The rod links a swinging pivot to the spark balls of an electrostatic machine, and its back end carries the handle.

All lengths are from the pivot axis. The pivot is tapped M4 right through, from 4.3 mm behind the axis to 5.1 mm in front. The handle butts on the pivot's back and has 20 mm of M4 thread. In front comes a 20 mm ball, tapped M4 through, with its hole mouth 9.8 mm before its centre and a flat 8.9 mm beyond it. A 16 mm tip ball screws against that flat. It takes 5 mm of thread, and its centre is 6.6 mm past the flat.

Two such electrodes face each other with their pivot axes 236 mm apart. The tip balls must be able to touch, with 2 to 3 mm of reach to spare on each. Turning the pivot takes up to 180 Nmm, applied about 60 mm behind the axis. The rods get handled roughly by pupils. We need 600 a year.

Reach decides the length. For the 16 mm balls to touch, each centre must come 118 − 8 = 110 mm from its pivot. I put the large ball's centre at 97 mm, so the tip ball's centre is at 97 + 8.9 + 6.6 = 112.5 mm, with 2.5 mm to spare.

The rod therefore runs from 24.3 mm behind the axis, the full depth of the handle's thread, to 110.9 mm in front. That is 135.2 mm in all.

Both threads stop exactly at the mouths of pivot and large ball, at 5.1 and 87.2 mm. Pivot and ball are screwed home against the thread's end, so every rod has the same reach without measuring.

I use bright drawn C45 steel, 4 mm, nickel plated. It comes straight and to size, and it resists bending by careless hands better than brass. In normal use, 3 N at the handle gives 167 Nmm at the pivot's back. Over the thread root's 3.0 mm³ that is 55 MPa. The ends have 0.5 mm chamfers to start the threads.

The part in FreeCAD (millimetres):

```python
"""Electrode rod."""

from math import sqrt
import FreeCAD as App
import Part
from FreeCAD import Vector

PIVOT_FLAT = 4.3
ROD_D, LARGE_BALL, BALL_NECK = 4, 20, 9
LARGE_BALL_R = 97
HANDLE_GRIP = 20
BALL_GRIP = 5
LARGE_FLAT = sqrt(LARGE_BALL**2 - BALL_NECK**2) / 2
ROD_BACK, ROD_TIP = PIVOT_FLAT + HANDLE_GRIP, LARGE_BALL_R + LARGE_FLAT + BALL_GRIP

rod = Part.makeCylinder(ROD_D / 2, ROD_BACK + ROD_TIP, Vector(0, 0, -ROD_BACK))
end_edges = [e for e in rod.Edges if isinstance(e.Curve, Part.Circle)]
rod = rod.makeChamfer(0.5, end_edges)

result = rod
Part.show(result)
```
